This link joins a robot's elbow to its wrist and houses two wrist motors. From the rear face, centred on the roll axis, the wrist's seat is 402 mm ahead. The rear hub has an 88 mm spigot 4 mm high, eight M8 threads on a 134 mm circle at 10° and 30° above and below level on both sides, and an 8 mm pin at the bottom of that circle. The elbow's zero mark for the roll stands at the top, and needs its mate on this link. The wrist has M6 threads 120 mm apart across, at heights of ±17 and ±45 mm, two 6 mm pins 120 mm apart at mid-height, and four M4 screw heads at ±60 across and ±31 mm up. The motors, 60 mm square with axes 64.5 mm apart in height, reach 152 mm back from the wrist; a lead clip's bar beside them, 9 to 34 mm above the axis, reaches 41 mm sideways and 167 mm back. A conduit clamp needs two M5 threads, 54 mm apart in height, on one side 285 mm ahead. A crash bends the link with 4.1 kN m at most. 400 a year.

The link needs a light closed tube with a flange at each end. At 400 a year that is a cored sand casting in A356, tempered to T6. The core passes out through both ends, where it is held.

Toward the wrist the room is 88 x 134 mm. The motors stand 124.5 mm high in it, and the bar at 41 mm sideways clears the drafted wall by about 2 mm. Walls there are 6 mm.

Toward the elbow the tube narrows to about 99 mm outside and 86 mm inside. Its section modulus there is about 41,000 mm³, so 4.1 kN m gives 100 MPa, below the alloy's yield.

Both flanges are 12 mm thick and wider than the tube at the sides. The screws stand beside the tube, where a driver reaches them, and their heads bear on machined lands. Small pockets in the front face clear the M4 heads. A machined side pad takes the clamp.

The model, in FreeCAD:

```python
"""Forearm, from the wrist centre: x runs forward along the roll axis, z up. The rear face lies at x = -585, the wrist's seat at x = -183."""

import FreeCAD as App
import Part
from FreeCAD import Vector
import math


def polar(radius, angle):
    return radius * math.cos(math.radians(angle)), radius * math.sin(math.radians(angle))


def grid(width, height):
    return [(sx * width / 2, sy * height / 2) for sx, sy in ((1, 1), (-1, 1), (-1, -1), (1, -1))]


CLEAR = {6: 6.6, 8: 9}
LARGE_DOWEL = (8, 16)
DOWEL_SLIP = 0.05
DRILL_POINT = 140
DRAFT = 1.5
SLOPE = math.tan(math.radians(DRAFT))
SKIM = 7  # how far above the machined faces of castings the cutter clears
CLAMP_PITCH = 54
CLAMP = (68, 34, 46)
BARREL_R = 92
HUB_SPIGOT = (88, 4)
FOREARM_X = (-585, -183)
FLANGE_T, FLANGE_STOCK, REAR_FLANGE_R, REAR_FLANGE_FLAT, WRIST_FLANGE = 12, 4.5, 80, 74, (140, 152, 30)
HUB_LAND_R = 57
WRIST_LAND_Y = 53
FOREARM_ROWS = [(-580, 106, 106, 49), (-525, 98, 100, 45), (-470, 96, 108, 41), (-400, 98, 129, 36), (-330, 100, 144, 32), (-260, 100, 146, 32), (-190, 100, 146, 32)]
FOREARM_ROOM = [(-630, 66, 66, 31), (-580, 74, 74, 35), (-525, 85, 87, 39), (-470, 84, 96, 35), (-400, 86, 117, 30),
                (-330, 88, 132, 26), (-260, 88, 134, 26), (-190, 88, 134, 26), (-140, 88, 134, 26)]
HUB_PCD = 134
HUB_SCREWS = [polar(HUB_PCD / 2, side + turn) for side in (0, 180) for turn in (-30, -10, 10, 30)]  # beside the forearm's flat sides, where a driver passes
DRESS_GUIDE = Vector(-300, -54, 0)
WRIST_SCREWS, WRIST_DOWELS, DOWEL = grid(120, 90) + grid(120, 34), [(-60, 0), (60, 0)], (6, 24)
WRIST_PLATE_SCREWS = grid(120, 62)


def cross_section(x, width, height, radius):
    """A rounded section across x, whose sides have draft from the parting at z = 0."""
    y = width / 2 - SLOPE * height / 2 - radius * math.tan(math.radians((90 - DRAFT) / 2))
    z = height / 2 - radius
    arcs = []
    for cy, cz, start, end in ((y, z, DRAFT, 90), (-y, z, 90, 180 - DRAFT),
                               (-y, -z, 180 + DRAFT, 270), (y, -z, 270, 360 - DRAFT)):
        points = [polar(radius, angle) for angle in (start, (start + end) / 2, end)]
        arcs.append(Part.Arc(*[Vector(x, cy + dy, cz + dz) for dy, dz in points]))
    a, b, c, d = arcs
    right, left = Vector(x, width / 2, 0), Vector(x, -width / 2, 0)
    curves = [
        Part.LineSegment(right, a.StartPoint), a,
        Part.LineSegment(a.EndPoint, b.StartPoint), b,
        Part.LineSegment(b.EndPoint, left),
        Part.LineSegment(left, c.StartPoint), c,
        Part.LineSegment(c.EndPoint, d.StartPoint), d,
        Part.LineSegment(d.EndPoint, right),
    ]
    return Part.Wire([curve.toShape() for curve in curves])


def loft(rows):
    return Part.makeLoft([cross_section(*row) for row in rows], True, False, False, 8)


def prism(points, y, length):
    """Extrudes a polygon of (x, z) along y."""
    corners = [Vector(px, y, pz) for px, pz in points]
    return Part.Face(Part.makePolygon(corners + corners[:1])).extrude(Vector(0, length, 0))


def cast_flange(shape, face, way, reach=100):
    """A flange across x, machined on its outer face, with draft on the face towards the barrel."""
    back = face + way * (FLANGE_T + FLANGE_STOCK)
    edge = back - way * SLOPE * reach
    return shape.common(prism([(face, -reach), (edge, -reach), (back, 0), (edge, reach), (face, reach)], -reach, 2 * reach))


def drill(points, way, d, depth):
    """Cutters for holes with a drill point, that go this way from their mouths."""
    point_length = d / 2 / math.tan(math.radians(DRILL_POINT / 2))
    return [
        Part.makeCylinder(d / 2, depth, p, way).fuse(Part.makeCone(d / 2, 0, point_length, p + way * depth, way))
        for p in points
    ]


back, front = FOREARM_X
FORWARD, BACKWARD = Vector(1, 0, 0), Vector(-1, 0, 0)

# Skin
rim = Part.makeCylinder(REAR_FLANGE_R, 20, Vector(back, 0, 0), FORWARD)
rim = rim.common(Part.makeBox(40, 200, 2 * REAR_FLANGE_FLAT, Vector(back - 10, -100, -REAR_FLANGE_FLAT)))
rear_flange = cast_flange(rim, back, 1)
wrist_flange = cast_flange(Part.Face(cross_section(front, *WRIST_FLANGE)).extrude(Vector(-20, 0, 0)), front, -1)

# Pad for the dress guide, with draft both ways from the parting
pad_z, pad_x = (CLAMP[0] + 4) / 2, (CLAMP[1] + 4 + 12) / 2
end_x = pad_x - SLOPE * pad_z
pad = prism([(DRESS_GUIDE.x + px, pz) for px, pz in
             ((pad_x, 0), (end_x, pad_z), (-end_x, pad_z), (-pad_x, 0), (-end_x, -pad_z), (end_x, -pad_z))],
            DRESS_GUIDE.y, 8) if False else prism(
    [(DRESS_GUIDE.x + px, pz) for px, pz in
     ((19, 0), (19 - SLOPE * pad_z, pad_z), (-19 + SLOPE * pad_z, pad_z),
      (-19, 0), (-19 + SLOPE * pad_z, -pad_z), (19 - SLOPE * pad_z, -pad_z))],
    DRESS_GUIDE.y, 8)

forearm = loft(FOREARM_ROWS).multiFuse([rear_flange, wrist_flange, pad]).removeSplitter()
forearm = forearm.cut(loft(FOREARM_ROOM))

# Under the screw heads
hub_land = Vector(back + FLANGE_T, 0, 0)
lands = [Part.makeCylinder(BARREL_R, SKIM, hub_land, FORWARD).cut(Part.makeCylinder(HUB_LAND_R, SKIM, hub_land, FORWARD))]
for y in (WRIST_LAND_Y, -WRIST_LAND_Y - 30):
    lands.append(Part.makeBox(SKIM, 30, 200, Vector(front - FLANGE_T - SKIM, y, -100)))
forearm = forearm.cut(lands)

# Pilot for the hub's spigot, with a lead
pilot_r = HUB_SPIGOT[0] / 2
pilot = Part.makeCylinder(pilot_r, HUB_SPIGOT[1] + 1, Vector(back, 0, 0), FORWARD)
pilot = pilot.fuse(Part.makeCone(pilot_r + 0.5, pilot_r, 0.5, Vector(back, 0, 0), FORWARD))
forearm = forearm.cut(pilot)

holes = drill([Vector(back, y, z) for y, z in HUB_SCREWS], FORWARD, CLEAR[8], FLANGE_T + 5)
holes += drill([Vector(back, 0, -HUB_PCD / 2)], FORWARD, LARGE_DOWEL[0] + DOWEL_SLIP, FLANGE_T + 2)
holes += drill([Vector(front, y, z) for y, z in WRIST_SCREWS], BACKWARD, CLEAR[6], FLANGE_T + 5)
holes += drill([Vector(front, y, z) for y, z in WRIST_DOWELS], BACKWARD, DOWEL[0] + 0.1, FLANGE_T + 5)
holes += drill([Vector(front, y, z) for y, z in WRIST_PLATE_SCREWS], BACKWARD, 8, 5)  # for the heads of those screws
holes += drill([DRESS_GUIDE + Vector(0, 0, z) for z in (-CLAMP_PITCH / 2, CLAMP_PITCH / 2)], Vector(0, 1, 0), 5, 13)
holes += drill([Vector(back + FLANGE_T / 2, 0, REAR_FLANGE_FLAT)], Vector(0, 0, -1), 3, 2)  # zero mark
forearm = forearm.cut(holes)

result = forearm.removeSplitter()
Part.show(result)
```
